Under the forearm of a powered orthosis, a bare controller board has to hang from something that also spreads the straps' pull on the skin. Datum is the wrist centre: x to the fingers, y to the little finger, z up, mm.

Forearm limits: at x -168, y -45 to 34 and z -56 to 32; at x -92, y -39 to 31 and z -40 to 27; at x -58, y -36 to 30 and z -32 to 26. Felt of 2 mm lies between.

The board is 101.6 x 53.3 and weighs 36 g. Its solder side faces the arm, centred at (-117, -13, -55.5), turned -19° about x, then -14° about its own y. From that centre its M2.5 screws lie at (-36.8, 24.1), (-35.6, -24.2), (39.4, -24.2) and (45.7, 24.1), on spacers 2 long. Solder joints stand 1.5 high. A 20 mm strap starts here, near x -79. An 18 mm strap from the shell on top of the forearm passes under this part near x -172 and ties its rear end to the arm. Make 20 yearly, each to its own scan.

The inner face must follow one patient's arm, and the four screw seats must lie in a tilted plane below it. Printing in PA12 powder gives both in one piece, without a tool for each scan.

The shell is a trough 3 mm thick and about 130 mm long, 2 mm off the skin for the felt. It is longer than the board at both ends. Its rim is cut at a tilt of 6° to the board, so the far edge, on the little finger's side, stands higher over the board.

Four posts of 11 mm reach down from the shell and taper to 7 mm at the tip. They end 2 mm from the board, where the spacers sit, so the 1.5 mm solder joints stay 0.5 mm clear of them. Each tip has a hole for a heat-set insert, because the board comes off for service. On the near side, the thumb's, the arm curves away upward, so those two posts run on up the wall as tapering ribs. The strap's slots are 22 x 3 mm, 2 mm wider than the strap.

CAD program (CadQuery, mm):

```python
"""Lower plate. A trough under the forearm, with four posts for the microcontroller.

The origin is the middle of the board's solder side: x and y lie along the board, z points to the arm.
MEGA takes the part from there to the wrist's datum.
"""

import math
import cadquery as cq

FOREARM_ROWS = [(-206, -45, 35, -64, 38, 2.5), (-168, -45, 34, -56, 32, 2.3), (-130, -42, 32, -48, 26, 2.2), (-92, -39, 31, -40, 27, 2.2),
                (-58, -36, 30, -32, 26, 2.2), (-28, -33, 30, -26, 24, 2.2), (0, -30, 30, -22, 22, 2)]
LINER = 2  # orthopaedic felt between skin and shell
WALL = 3
SHELL = LINER + WALL
SLOT_W, SLOT_PLAY = 3, 2


def place(position, lean_x, lean_y):
    """A place that is turned about its x, then about its own y."""
    return cq.Location(position) * cq.Location((0, 0, 0), (1, 0, 0), lean_x) * cq.Location((0, 0, 0), (0, 1, 0), lean_y)


MEGA = place((-117, -13, -55.5), -19, -14)  # the middle of the microcontroller board's solder side
TROUGH_SIDE = [(-66, -9), (-62, 28), (-20, 26), (0, 37), (65, 30), (65, -9)]  # from that board
TROUGH_TILT = 6  # its far edge (+y, the little finger's side) stands higher over the board
POST_D, POST_TIP_D, POST_H = 11, 7, 28
POST_RIBS, POST_RIB_R, POST_RIB_Z = [(43, 24), (55, 19)], (4.5, 1.5), 4.5  # the near posts run on up the side as ribs: lean and length, radii, start
SPACER_L = 2
STRAPS = {
    "Middle strap": (place((-79, -3, -20), -13, -9) * cq.Location((0, 0, 0), (0, 1, 0), 180), 20),
}
MEGA_L, MEGA_W = 101.6, 53.3  # Arduino Mega 2560, from its corner at the power jack
MEGA_HOLES = [(13.97, 2.54), (15.24, 50.8), (90.17, 50.8), (96.52, 2.54)]
INSERT_L = 4
FAR = 120  # beyond any piece


def section(x, y0, y1, z0, z1, n, grow):
    """One section of the limb, grown by an offset."""
    y, z, half, edges = (y0 + y1) / 2, (z0 + z1) / 2, (y1 - y0) / 2 + grow, []
    turns = [k * math.pi / 10 for k in range(11)]
    full = [(abs(math.cos(t)) ** n + abs(math.sin(t)) ** n) ** (-1 / n) for t in turns]
    for high in ((z1 - z0) / 2 + grow, -(z1 - z0) / 2 - grow):
        points = [cq.Vector(x, y + half * r * math.cos(t), z + high * r * math.sin(t)) for t, r in zip(turns, full)]
        edges.append(cq.Edge.makeSpline(points, tangents=[cq.Vector(0, 0, high), cq.Vector(0, 0, -high)], parameters=turns, scale=False))
    return cq.Wire.assembleEdges(edges)


def arm_skin(grow=0):
    """The forearm, grown by an offset, as it lies over the board."""
    limb = cq.Solid.makeLoft([section(*row, grow) for row in FOREARM_ROWS])
    return cq.Workplane(obj=limb.moved(MEGA.inverse))


def turned(points):
    """A solid of revolution about z, from its radii and heights."""
    return cq.Workplane("XZ").polyline(points).close().revolve(360, (0, 0, 0), (0, 1, 0))


def insert_hole(thread):
    """Hole for a heat-set insert, with room for the screw's tip and a lead-in."""
    r, depth = (thread + 1) / 2, INSERT_L + 1.2
    return turned([(0, 0), (r + 0.3, 0), (r, 0.3), (r, depth), (0, depth)])


def strap_slot(name):
    frame, width = STRAPS[name]
    slot = cq.Workplane("XY").box(width + SLOT_PLAY, 2 * FAR, SLOT_W, centered=(True, True, False))
    return cq.Workplane(obj=slot.val().moved(MEGA.inverse * frame))


# Where the microcontroller's spacers stand on its posts
seats = [(x - MEGA_L / 2, MEGA_W / 2 - y, SPACER_L) for x, y in MEGA_HOLES]

trough = (
    cq.Workplane("XZ")
    .polyline(TROUGH_SIDE)
    .close()
    .extrude(FAR, both=True)
    .edges("|Y")
    .fillet(6)
    .rotate((0, 0, 0), (1, 0, 0), TROUGH_TILT)
)
plate = arm_skin(SHELL).intersect(trough)

post = turned([(0, 0), (POST_TIP_D / 2, 0), (POST_D / 2, 3), (POST_D / 2, POST_H), (0, POST_H)])
for seat in seats:
    plate = plate.union(post.translate(seat))
for (x, y, z), (lean, length) in zip(seats[1:3], POST_RIBS):
    rib = cq.Solid.makeCone(*POST_RIB_R, length)
    plate = plate.union(cq.Workplane(obj=rib.moved(cq.Location((x, y, z + POST_RIB_Z), (1, 0, 0), lean))))

plate = plate.cut(arm_skin(LINER))
for seat in seats:
    plate = plate.cut(insert_hole(2.5).translate(seat))
plate = plate.cut(strap_slot("Middle strap"))

result = plate
```
